The shell is the main cover of a robotic mower's floating body. Positions are in mm: x from the middle, y back from the rear axle, z above the ground.

- Skirt: 4.2 mm screws from below at about (±81,−454,161), (±187,−386,168), (±196,−300,176), (±199,−122,190).
- Rubber posts: M6 studs at (±165,−298,205), each pushed backward by 65 N in a bump.
- Rear grip: 4.2 mm screws at (±120,72,228). The grip is lifted with 250 N.
- Deck: it drops into an opening through (0,−455,199), (±97,−432,210), (±142,−260,247), (±130,−85,255), (±82,12,265), and is screwed from below.
- Tail cover: it begins along (0,100), (±146,75), (±200,37), with 2.9 mm screws at (±159,55,226).
- Rear housing: 2.9 mm screws from below at (±42,90,256) and (±92,84,251).
- A fixed camera pod, 129 wide, stands in the nose at z 208. The floating body moves past it by up to 10 backward, 3 forward or sideways, and 6 up. Charging contacts reach z 183 on the right flank at y −221.
- Sun, rain, 4,000 a year.

A large coloured cover in full sun calls for ASA, moulded with 3 mm walls. The shell is a ring: its shoulders lean inward to the deck, so the core draws out downward and forms every boss from below. The other half of the mould reaches down through the opening to form the tops of the deck's tabs, which would lock a core that rose past them. No screw shows.

Bosses hang from the skin down to the skirt, the grip and the tail cover. Eight tabs under the deck's edge, each on a web, carry the deck. Flat pads give the rear housing's screws a level seat on the sloping skin.

The two posts over the rubber mounts are pushed backward in a bump. Each is 14 mm across, holds a brass M6 insert, and is braced by a rib that spreads to about 40 mm along the mower where it meets the skin. Without the rib the post would load the skin at one spot.

The nose is cut out 136 mm wide, from z 178 upward, so that the shell can move past the fixed pod. A shallow notch in the right edge clears the charging contact.

The part in CadQuery (millimetres):

```python
"""Top shell."""

import math
import cadquery as cq

SIDES = (1, -1)


def both(points):
    """Each point and its mirror image across the middle."""
    return [(side * p[0], *p[1:]) for p in points for side in SIDES]


WALL = 3  # the shell's wall
THIN = 2.5  # what the rear housing's screws clamp
BIG = dict(d=4.2, head=8, high=3.5, pilot=3.3, clear=5, boss=8.6)
SMALL = dict(d=2.9, head=5.5, high=2.4, pilot=2.3, clear=3.5, boss=6)
POST_INSERT = dict(d=6, knurl=8.7, hole=8, long=12.7, boss=14)
PLAN = [(0, -478), (60, -477), (110, -473.5), (150, -465), (179, -452), (199, -431), (210, -402), (215.5, -370), (220.5, -322), (224, -255), (226, -180), (226, -110), (225, -45)]
SKIRT_INSET = [(0, 3.7, 4.7, 11, 11.6), (100, 3.7, 4.9, 11, 11.6), (160, 4, 8.5, 13, 13.5), (215, 4.2, 11, 14.5, 15), (300, 4.2, 11, 14.5, 15.6), (400, 3.5, 11, 14.2, 16), (480, 5, 12.5, 15.5, 17), (600, 6, 14, 17, 18)]
DOME = [
    ((0, -471, 146), (0, -469.5, 159), (0, -455, 199)),
    ((50, -470.5, 146), (49, -468.7, 159), (36, -452.5, 200)),
    ((95, -467.5, 147.5), (94, -465.5, 161), (68, -445, 203)),
    ((138, -460.5, 150.5), (137, -458.5, 164), (97, -432, 210)),
    ((173.5, -447, 155), (172, -445, 169), (117, -413, 221)),
    ((195.5, -422, 160), (194, -421, 175), (131, -389, 231.5)),
    ((203.5, -387, 164.5), (201.5, -386.5, 181), (139, -361, 240.5)),
    ((209, -335, 169.5), (206.5, -335, 188), (142, -320, 245)),
    ((212, -265, 174.5), (209, -265, 194), (142, -260, 247)),
    ((213.5, -195, 179.5), (210, -195, 199), (140, -195, 249)),
    ((212.5, -130, 185.5), (208.5, -130, 205), (136, -135, 251.5)),
    ((210.5, -80, 192.5), (206, -80, 212), (130, -85, 255)),
    ((207, -45, 206), (202, -45, 219), (123, -50, 257.5)),
    ((200, -12, 213.5), (194, -13, 225), (114, -22, 261)),
    ((191, 25, 213), (185, 23, 227), (101, -1, 263.5)),
    ((181, 66, 210), (175, 62, 229), (82, 12, 265.5)),
    ((159, 103, 221), (154, 98, 235), (58, 19.5, 267)),
    ((112, 123, 225), (109, 118, 240), (36, 23, 267.7)),
    ((56, 129, 226), (55, 124, 243), (17, 24.6, 268)),
    ((0, 130, 226), (0, 125, 244), (0, 25, 268)),
]
DOME_CROWN = [(1.3, 1.3), (1.3, 1.3), (1.6, 2), (2, 3.5), (2.5, 6), (3.5, 8), (4.5, 8.5), (5.5, 8.5), (6, 8.5), (6.5, 9), (7.5, 9.5), (8, 9.5), (8, 9), (8, 8), (7.5, 7.5), (7.5, 7.5), (8, 8), (9, 9), (9.3, 9.3), (9.3, 9.3)]
SHELL_REAR = [(30, 100), (100, 95), (126, 86), (146, 75), (164, 60), (177, 46), (188, 40), (200, 37)]  # the seam between shell and tail, in plan; it turns outward at its end, so that neither has a feather edge
NOTCH = dict(half=68, foot=178, back=-406)  # the opening round the camera pod
SPOILER_SCREWS = both([(42, 90, 256), (92, 84, 251)])  # x, y, seat
POST = dict(outside=13.6, inside=9.2, inset=11.2)
SKIRT_POSTS = [(82, 161), (255, 168), (345, 176), (525, 190)]  # place, top
DECK_TABS, DECK_TAB_DROP, DECK_TAB_WIDE = (3, 8, 11, 15), 15, 13  # rows of the top shell that carry a tab
TAIL_TAB = SHELL_REAR[4]
TAIL_TAB_Z = 226
BUFFERS = both([(165, -298)])
BUFFER_HIGH = 25
CONTACT_Y = -221
CONTACT_Z = (175, 139)
CONTACT_NOSE = (68, 15)
RIM_Z = 180
BUMPER_SCREWS, BUMPER_SEAT = both([(120, 72)]), 228
BUFFER_TOP = RIM_Z + BUFFER_HIGH


def lean(height, draft):
    return abs(height) * math.tan(math.radians(draft))


def ease(rows, at, column=1):
    """The value at a place, on a smooth curve through the rows that never overshoots them."""
    k = min(max(sum(r[0] <= at for r in rows) - 1, 0), len(rows) - 2)
    rates = [(b[column] - a[column]) / (b[0] - a[0]) for a, b in zip(rows, rows[1:])]
    slopes = [rates[0], *(2 * p * q / (p + q) if p * q > 0 else 0 for p, q in zip(rates, rates[1:])), rates[-1]]
    h = rows[k + 1][0] - rows[k][0]
    t = (at - rows[k][0]) / h
    return (1 + 2 * t) * (1 - t) ** 2 * rows[k][column] + t * (1 - t) ** 2 * h * slopes[k] + t * t * (3 - 2 * t) * rows[k + 1][column] + t * t * (t - 1) * h * slopes[k + 1]


def solid_of(faces):
    """The solid inside a closed skin of faces."""
    return cq.Solid.makeSolid(cq.Shell.makeShell(faces)).fix()


def spline(points):
    return cq.Edge.makeSpline([cq.Vector(*p) for p in points])


def peg(d, z0, z1, draft=0.0, at=(0, 0)):
    """A round post or hole, d across at z0, that narrows toward z1 above it; a negative draft widens it."""
    foot, up = cq.Vector(*at, z0), cq.Vector(0, 0, 1)
    if not draft:
        return cq.Solid.makeCylinder(d / 2, z1 - z0, foot, up)
    end = d / 2 - math.copysign(lean(z1 - z0, abs(draft)), draft)
    return cq.Solid.makeCone(d / 2, end, z1 - z0, foot, up)


def tapered(*rims):
    """A block between two level rectangles, each given by its centre, width and length."""
    return cq.Solid.makeLoft([cq.Workplane("XY", origin=centre).rect(width, length).val() for centre, width, length in rims])


def below(body, plane):
    """What of a body lies under a plane."""
    return body.cut(cq.Workplane(plane).box(200, 200, 200, centered=(True, True, False)).val())


def dome_grid():
    """Rings of points round the top shell from its lower edge up to the deck, each point with its outward normal."""
    rows = []
    for row, crown in zip(DOME, DOME_CROWN):
        edge, crease, deck = (cq.Vector(*p) for p in row)
        chord = (deck - crease).normalized()
        up = (cq.Vector(0, 0, 1) - chord * chord.z).normalized()
        rows.append([edge, crease, *(crease + (deck - crease) * t + up * bulge for t, bulge in zip((1 / 3, 2 / 3), crown)), deck])
    rows += [[cq.Vector(-p.x, p.y, p.z) for p in row] for row in rows[-2:0:-1]]
    grid = []
    for k in range(5):
        ring = []
        for i, row in enumerate(rows):
            along = (rows[(i + 1) % len(rows)][k] - row[k]).normalized() + (row[k] - rows[i - 1][k]).normalized()
            normals = [along.cross(row[j + 1] - row[j]).normalized() for j in (k - 1, k) if 0 <= j < 4]
            middle = (normals[0] + normals[-1]).normalized()
            out = cq.Vector(along.y, -along.x, 0).normalized()
            middle = middle + out * max(0.06 - middle.dot(out), 0)  # draft on the edge round the deck
            ring.append((row[k], middle * (1 / middle.dot(normals[0]))))
        grid.append(ring)
    return grid


GRID = dome_grid()
STEPS = [(a[0] - b[0]).Length for a, b in zip(GRID[2][: len(DOME) - 1], GRID[2][1:])]
SHARES = [sum(STEPS[:k]) / sum(STEPS) for k in range(len(DOME))]  # where each row lies along a ring's half


def ring_through(points):
    """A closed curve through one point for each row of the top shell, as its left and its right half."""
    half = len(points) // 2
    ways = [cq.Vector(points[1].x / STEPS[0] * sum(STEPS), 0, 0), cq.Vector(-points[half - 1].x / STEPS[-1] * sum(STEPS), 0, 0)]
    left = cq.Edge.makeSpline(points[: half + 1], tangents=ways, parameters=SHARES, scale=False)
    return [left, left.mirror("YZ")]


def between(ring, other):
    return [cq.Face.makeRuledSurface(a, b) for a, b in zip(ring, other)]


def dome_points(depth):
    return [[point - normal * depth for point, normal in ring] for ring in GRID]


def dome_skin(depth):
    """The faces of the top shell at a depth under its outside, with their lowest and highest ring."""
    rings = [ring_through(points) for points in dome_points(depth)]
    faces = between(*rings[:2])
    for k in (0, 1):
        faces += cq.Solid.makeLoft([cq.Wire.assembleEdges([ring[k]]) for ring in rings[1:]]).Faces()
    return faces, rings[0], rings[-1]


def dome_wall():
    (outside, low, high), (inside, low_in, high_in) = dome_skin(0), dome_skin(WALL)
    return solid_of([*outside, *inside, *between(low, low_in), *between(high, high_in)])


def dome_body(depth=1.5, floor=110, roof=290):
    """All that lies under the top shell's skin at that depth, closed flat below and above."""
    faces, low, high = dome_skin(depth)
    points = dome_points(depth)
    foot = ring_through([cq.Vector(p.x * 1.04, (p.y + 170) * 1.03 - 170, floor) for p in points[0]])
    cap = ring_through([cq.Vector(p.x * 0.9, (p.y + 210) * 0.93 - 210, roof) for p in points[-1]])
    ends = [cq.Face.makeFromWires(cq.Wire.assembleEdges(ring)) for ring in (foot, cap)]
    return solid_of([*faces, *between(foot, low), *between(high, cap), *ends])


def behind_seam():
    """All that lies behind the seam between shell and tail."""
    return (
        cq.Workplane("XY")
        .polyline([(0, SHELL_REAR[0][1]), *SHELL_REAR[:3]])
        .spline(SHELL_REAR[3:], includeCurrent=True)
        .lineTo(240, SHELL_REAR[-1][1])
        .lineTo(240, 200)
        .lineTo(0, 200)
        .close()
        .extrude(320)
        .mirror("YZ", union=True)
    )


def pod_notch():
    half, foot = NOTCH["half"], NOTCH["foot"]
    line = [(0, foot), (30, foot + 0.8), (50, foot + 3.5), (62, foot + 11), (half - 1, foot + 22), (half + 2, foot + 60)]
    line = [(-x, z) for x, z in line[:0:-1]] + line
    return cq.Workplane("XZ", origin=(0, -490, 0)).spline(line).close().extrude(-(NOTCH["back"] + 490))


def skirt_posts():
    """Where the top shell is screwed to the skirt: x, y, top of the post."""
    plan = spline([(-x, y) for x, y in PLAN[:0:-1]] + PLAN)
    posts = []
    for s, top in SKIRT_POSTS:
        inset = ease(SKIRT_INSET, s, 3) + POST["inset"]
        for side in SIDES:
            share = 0.5 + side * s / plan.Length()
            point, way = plan.positionAt(share), plan.tangentAt(share)
            posts.append((point.x - inset * way.y, point.y + inset * way.x, top))
    return posts


def deck_tabs():
    """For each tab of the top shell: a place at its inner edge, level with the tab's top and with x pointing under the deck, and the plane in which its web ends."""
    points, tabs = dome_points(WALL)[-1], []
    ring = ring_through(points)[0]
    for row in DECK_TABS:
        for side in SIDES:
            point, way = points[row], ring.tangentAt(SHARES[row], mode="parameter")
            level = round(point.z) - DECK_TAB_DROP
            way = cq.Vector(way.x, side * way.y, side * way.z)
            top = cq.Plane((0, 0, point.z - level + 0.8), normal=(0, way.z, math.hypot(way.x, way.y)))
            tabs.append((cq.Location((side * point.x, point.y, level), (0, 0, 1), math.degrees(math.atan2(way.x, -way.y))), top))
    return tabs


def tail_screws():
    """The screws through the tail's tabs, 7 mm in from the seam."""
    line = SHELL_REAR[2:5]
    chords = sum(math.dist(a, b) for a, b in zip(line, line[1:]))  # the spline's parameter at the tab
    way = spline(SHELL_REAR[2:]).tangentAt(chords, mode="parameter")
    return both([(TAIL_TAB[0] + 7 * way.y, TAIL_TAB[1] - 7 * way.x)])


def boss(size, z0, z1, at, draft=0.52):
    """A screw boss with its pilot hole, from its mouth at z0 to its root at z1."""
    return peg(size["boss"], z0, z1, -draft, at).cut(peg(size["pilot"], z0, min(z1, z0 + 24), 0.52, at))


def insert_hole(at):
    """The hole for the insert of a body post."""
    return peg(POST_INSERT["hole"], BUFFER_TOP, BUFFER_TOP + POST_INSERT["long"] + 0.8, at=at)


def up_to(cover, post, at):
    """An upright post, ended flush with the skin of the cover's body where it meets it."""
    inside = cq.Edge.makeLine(cq.Vector(*at, 0), cq.Vector(*at, 400)).intersect(cover)
    point = max((v.Center() for v in inside.Vertices()), key=lambda p: p.z)
    skin = cover.facesIntersectedByLine((*at, 400), (0, 0, -1))[0]
    return below(post, cq.Plane(point, normal=skin.normalAt(point)))


seat = BUFFER_TOP
cover = dome_body()
shell = cq.Workplane(obj=dome_wall()).cut(behind_seam()).cut(pod_notch())

bosses = [up_to(cover, boss(BIG, top, 240, (x, y)), (x, y)) for x, y, top in skirt_posts()]
bosses += [up_to(cover, boss(SMALL, TAIL_TAB_Z, 255, at), at) for at in tail_screws()]
bosses += [up_to(cover, boss(BIG, BUMPER_SEAT, 275, at), at) for at in BUMPER_SCREWS]
shell = shell.union(cq.Workplane().newObject(bosses))

# the front posts, braced against a collision
posts = []
for at in BUFFERS:
    brace = tapered(((*at, seat + 1), 1.3, 14), ((*at, 245), 2.1, 52))
    post = peg(POST_INSERT["boss"], seat, 260, -0.52, at).fuse(brace)
    post = post.cut(insert_hole(at)).cut(peg(POST_INSERT["hole"] - 0.3, seat, 260, 0.52, at))
    posts.append(up_to(cover, post, at))
shell = shell.union(cq.Workplane().newObject(posts))

tab = (
    cq.Workplane("XY")
    .box(13.4, DECK_TAB_WIDE - 0.4, WALL, centered=(True, True, False))
    .edges("|Z")
    .fillet(1.5)
    .translate((5.7, 0, -WALL))
    .cut(peg(SMALL["clear"], -5, 1, at=(7.5, 0)))
    .val()
)
web = tapered(*((((back + face) / 2, 0, z), face - back, DECK_TAB_WIDE + more) for z, back, face, more in ((-WALL, -2.3, 1.5, 0), (24, -2.55, -0.2, 0.5))))
tabs = [tab.fuse(below(web, top)).moved(place) for place, top in deck_tabs()]
shell = shell.union(cq.Workplane().newObject(tabs))

# flat pads under the shell for the screws of the rear housing, and the holes through them
pads = [up_to(cover, peg(9.6, z, z + 20, -0.7, (x, y)), (x, y)) for x, y, z in SPOILER_SCREWS]
shell = shell.union(cq.Workplane().newObject(pads))
hole = (
    cq.Workplane("XZ")
    .polyline([(0, -8), (3.3, -8), (3.2, 0), (SMALL["clear"] / 2, 0), (SMALL["clear"] / 2, THIN), (3.4, THIN), (3.7, 25), (0, 25)])
    .close()
    .revolve(360, (0, 0, 0), (0, 1, 0))
)
for screw in SPOILER_SCREWS:
    shell = shell.cut(hole.translate(screw))

contact = (
    cq.Workplane("XY")
    .box(30, CONTACT_NOSE[0] + 1.6, 30)
    .edges("|X")
    .fillet(7.5)
    .translate((-215, CONTACT_Y, CONTACT_Z[0] + CONTACT_NOSE[1] / 2 - 14.2))
)
shell = shell.cut(contact)

result = shell
```
